Under an aircraft's outer wing, a hatch gives access to the aileron servo; its lid must also hold the servo. The opening is 53 mm along the span and 48 mm along the chord, with 3 mm corners, and M2.5 inserts 4.5 mm in from its edges, 1.3 mm under the wing's surface. Inside, a frame, whose face lies 1.14 mm under that surface, leaves 45 × 40 mm clear, except for 7 mm bosses round the inserts. From the opening's inboard front corner, the servo's output face lies 41.5 mm outboard and its shaft 31 mm aft, 9.7 mm above the wing's underside. The case is 26 mm deep, 10 mm high, and reaches 24 mm ahead of the shaft and 6 mm behind. Its lead has slack to draw the servo out, and ends in a plug 5 mm high in the case's back, level with the shaft. A 3 mm thick arm, 1 mm off the face, tapers from 9 mm wide at the shaft to 5.6 mm at the rod's pin. It swings ±20° and pulls a rod 14 mm below the shaft with 64 N at stall. Rain and sun reach the outside. Make 100 a year.

If the lid carries the servo, four screws bring out both once the rod's pin is out. I sinter it in PA12 and paint it.

The lid follows the wing's underside, 1.14 mm thick, with a 0.4 mm gap all round. Flat seats at the corners take M2.5 button heads.

On its back stands a cradle, open toward the output. Its floor sets the shaft's height, and a lip with a 1.5 mm wall grips the lowest 2.2 mm of the case on three sides, with 0.1 mm of play for a soft bond. The cradle is 27.6 × 33.2 mm and passes the frame.

The arm comes out through a slot of 4.2 × 15.6 mm, which leaves 0.6 mm beside it and about 0.9 mm at full swing. The rod pulls only 4.3 mm below the lid, so 64 N tips it with just 0.28 N m, about 4 N on each of two screws.

CAD program (CadQuery, mm):

```python
"""Left servo cover. x runs outboard, y aft and z up from the wing's chord line.
The opening's inboard front corner lies at x = 238, y = 91, and the servo's shaft at z = 4.3."""

import math
import cadquery as cq

CLEAR = {2.5: 2.9, 3: 3.4, 4: 4.5}  # clearance holes
FOIL_BOTTOM = 0.025  # of the chord, below the chord line
EDGE = 0.8  # the land that every trailing edge ends in
BOND = 0.09
RIB_INSET = 1.14
JOINT_LE = 11
JOINT_TE = 254
TIP_SPAN = 988
TIP_TE = 230
TIP_SWEEP = 195
HINGE_Z = 4.3
HORN_X = 282
ARM_T = 3
SERVO_Y = 122
SERVO_L = 26
SERVO_W = 30
SERVO_T = 10
SERVO_NOSE = 6
SERVO_FACE_X = HORN_X - ARM_T / 2 - 1
SERVO_HATCH = (238, 291, 91, 139)
SEAM = 0.4
HEAD_DEPTH = 0.1


def block(x0, x1, y0, y1, z0, z1):
    return cq.Workplane(origin=(x0, y0, z0)).box(x1 - x0, y1 - y0, z1 - z0, centered=False)


def thickness(u):
    return 2.969 * math.sqrt(u) - 1.26 * u - 3.516 * u**2 + 2.843 * u**3 - 1.036 * u**4


def tip_plan(x):
    return JOINT_LE + TIP_SWEEP * (1 - math.sqrt(1 - (x / TIP_SPAN) ** 2)), JOINT_TE + (TIP_TE - JOINT_TE) * x / TIP_SPAN


def half_foil(u, chord):
    return FOIL_BOTTOM * chord * thickness(u) + EDGE / 2 * u**4


def surface(x, y):
    """The height of the wing's lower surface at (x, y)."""
    le, te = tip_plan(x)
    return -half_foil((y - le) / (te - le), te - le) - BOND


def foil_line(x, inset=0):
    """Points (y, z) along the wing's lower surface."""
    le, te = tip_plan(x)
    fine = [(le + (te - le) * u, half_foil(u, te - le)) for u in ((1 - math.cos(math.pi * k / 280)) / 2 for k in range(281))]
    if inset:
        fine = [
            (y + inset * (b[1] - a[1]) / math.dist(a, b), z - inset * (b[0] - a[0]) / math.dist(a, b))
            for a, (y, z), b in zip(fine, fine[1:], fine[2:])
        ]
        fine = [p for p in fine if p[1] > 0.02]
        fine = [(fine[0][0] - 0.01, 0), *fine[1:-1], (fine[-1][0] + 0.02 / FOIL_BOTTOM, 0)]
    first, last = fine[0][0], fine[-1][0]
    points = []
    for k in range(15):
        y = first + (last - first) * (1 - math.cos(math.pi * k / 28))
        i = next((n for n, p in enumerate(fine) if p[0] > y), len(fine) - 1)
        (y0, z0), (y1, z1) = fine[i - 1], fine[i]
        points.append((y, -BOND - max(z0 + (z1 - z0) * (y - y0) / (y1 - y0), 0)))
    return points


def foil_section(x, inset=0):
    points = foil_line(x, inset)
    return (
        cq.Workplane("YZ", origin=(x, 0, 0))
        .spline(points, parameters=list(range(15)))
        .lineTo(points[-1][0], 0)
        .lineTo(points[0][0], 0)
        .close()
        .val()
    )


def foil(stations, inset=0):
    """The wing below its chord line."""
    return cq.Workplane(obj=cq.Solid.makeLoft([foil_section(x, inset) for x in stations]))


def hatch_lid(hatch, d=2.5):
    x0, x1, y0, y1 = hatch
    stations = (x0 - 5, (x0 + x1) / 2, x1 + 5)
    lid = (
        block(x0 + SEAM, x1 - SEAM, y0 + SEAM, y1 - SEAM, -10, -1)
        .edges("|Z")
        .fillet(3 - SEAM)
        .intersect(foil(stations))
        .cut(foil(stations, RIB_INSET))
    )
    # Clearance holes with a flat seat for the head
    for x in (x0 + 4.5, x1 - 4.5):
        for y in (y0 + 4.5, y1 - 4.5):
            seat = cq.Workplane(origin=(x, y, surface(x, y) + HEAD_DEPTH))
            lid = lid.cut(seat.circle(CLEAR[d] / 2).extrude(4))
            lid = lid.cut(cq.Workplane(seat.plane).circle(d + 0.3).extrude(-3))
    return lid


def servo_room(play=0.1):
    return block(-SERVO_L - play, 5, SERVO_NOSE - SERVO_W - play, SERVO_NOSE + play, -SERVO_T / 2 - play, SERVO_T / 2 + play)


def make_left_servo_cover():
    """It carries the servo in a cradle; the arm comes through its slot."""
    servo = (SERVO_FACE_X, SERVO_Y, HINGE_Z)
    cradle = block(-SERVO_L - 1.6, 0, SERVO_NOSE - SERVO_W - 1.6, SERVO_NOSE + 1.6, -9.4, -2.8)
    arm_slot = block(0.4, ARM_T + 1.6, -7.8, 7.8, -12, 0)
    return (
        hatch_lid(SERVO_HATCH)
        .union(cradle.translate(servo))
        .cut(servo_room().translate(servo))
        .cut(arm_slot.translate(servo))
    )


result = make_left_servo_cover()
```
